- Turns air pressure into torque on the shaft of a small swivel motor, in both directions.
- Datum: shaft axis and the middle plane of the chamber, which has a 16 mm radius and is 16 mm wide.
- Shaft: steel, 8 mm, knurled over 10 mm in the middle of the chamber.
- A lip seal on the housing wipes a 12 mm diameter round the shaft.
- A soft seal, moulded on afterwards, closes the gap to wall and floors. It needs at least 1.5 mm everywhere and must not pull off.
- The chamber's ends leave room for a blade up to 6 mm thick over a 253° swing.
- Load: 8 bar on one side, on the full 16 mm width from radius 6 to 16 mm.
- Greased air motor, indoors, two shifts; 1,000 a year.

Moulding the vane straight onto the knurled shaft saves a key and leaves no play when the torque reverses. PA6 with 30% glass is stiff enough and takes the seal as a second moulding.

The blade is 4.5 mm thick and 11.2 mm wide. At 8 bar the air bends its root with 0.8 × 16 × 10²/2 = 640 N·mm. Over 11.2 × 4.5²/6 = 37.8 mm³ that gives 17 MPa, before counting the 1.5 mm fillets that lead it into the hub.

The blade stops 2.4 mm short of wall and floors, which leaves the seal room for flexible lips. A rib 1 mm thick stands 0.8 mm out of its edge, so the seal is keyed as well as bonded. The hub is 12 mm across, as the wiper needs, and 12.8 mm long.

The part in FreeCAD (millimetres):

```python
"""Vane. Moulded onto the shaft; the blade runs into the hub in fillets, and a rib round its edge keys the seal.

Z is the shaft axis; the chamber's middle plane lies at Z = -12 (SPLIT), not at the origin.
"""

import math

import FreeCAD as App
import Part
from FreeCAD import Vector

SPLIT = -12
CHAMBER_R = 16
CHAMBER_W = 16
SHAFT_D = 8
HUB_D = 12
VANE_T = 4.5
VANE_ROOT = 1.5
VANE_EDGE, KEY_EDGE, KEY_T = 2.4, 1.6, 1  # the blade, and the rib on its edge that keys the seal


def step(diameter, start, end):
    """A turned step or a bore along Z."""
    return Part.makeCylinder(diameter / 2, abs(end - start), Vector(0, 0, min(start, end)))


def block(xs, ys, zs):
    size = [abs(b - a) for a, b in (xs, ys, zs)]
    return Part.makeBox(*size, Vector(min(xs), min(ys), min(zs)))


def between_floors(gap):
    """The two levels that lie so far inside the chamber's floors."""
    return (SPLIT - CHAMBER_W / 2 + gap, SPLIT + CHAMBER_W / 2 - gap)


def plan(z):
    """The hub and the blade in one outline, with the root fillets drawn in."""
    hub_r = HUB_D / 2
    tip = CHAMBER_R - VANE_EDGE
    half = VANE_T / 2

    # each root fillet touches the hub's circle and the blade's side
    angle = math.asin((half + VANE_ROOT) / (hub_r + VANE_ROOT))
    cx = (hub_r + VANE_ROOT) * math.cos(angle)
    cy = half + VANE_ROOT
    middle = (angle + math.pi + 1.5 * math.pi) / 2
    hx, hy = hub_r * math.cos(angle), hub_r * math.sin(angle)
    mx, my = cx + VANE_ROOT * math.cos(middle), cy + VANE_ROOT * math.sin(middle)

    edges = [
        Part.Arc(Vector(hx, hy, z), Vector(-hub_r, 0, z), Vector(hx, -hy, z)).toShape(),
        Part.Arc(Vector(hx, -hy, z), Vector(mx, -my, z), Vector(cx, -half, z)).toShape(),
        Part.LineSegment(Vector(cx, -half, z), Vector(tip, -half, z)).toShape(),
        Part.LineSegment(Vector(tip, -half, z), Vector(tip, half, z)).toShape(),
        Part.LineSegment(Vector(tip, half, z), Vector(cx, half, z)).toShape(),
        Part.Arc(Vector(cx, half, z), Vector(mx, my, z), Vector(hx, hy, z)).toShape(),
    ]
    return Part.Face(Part.Wire(edges))


low, high = between_floors(VANE_EDGE)
vane = plan(low).extrude(Vector(0, 0, high - low))
vane = vane.fuse(block((0, CHAMBER_R - KEY_EDGE), (-KEY_T / 2, KEY_T / 2), between_floors(KEY_EDGE)))
vane = vane.fuse(step(HUB_D, *between_floors(KEY_EDGE))).removeSplitter()
vane = vane.cut(step(SHAFT_D, *between_floors(0))).removeSplitter()

result = vane
Part.show(result)
```
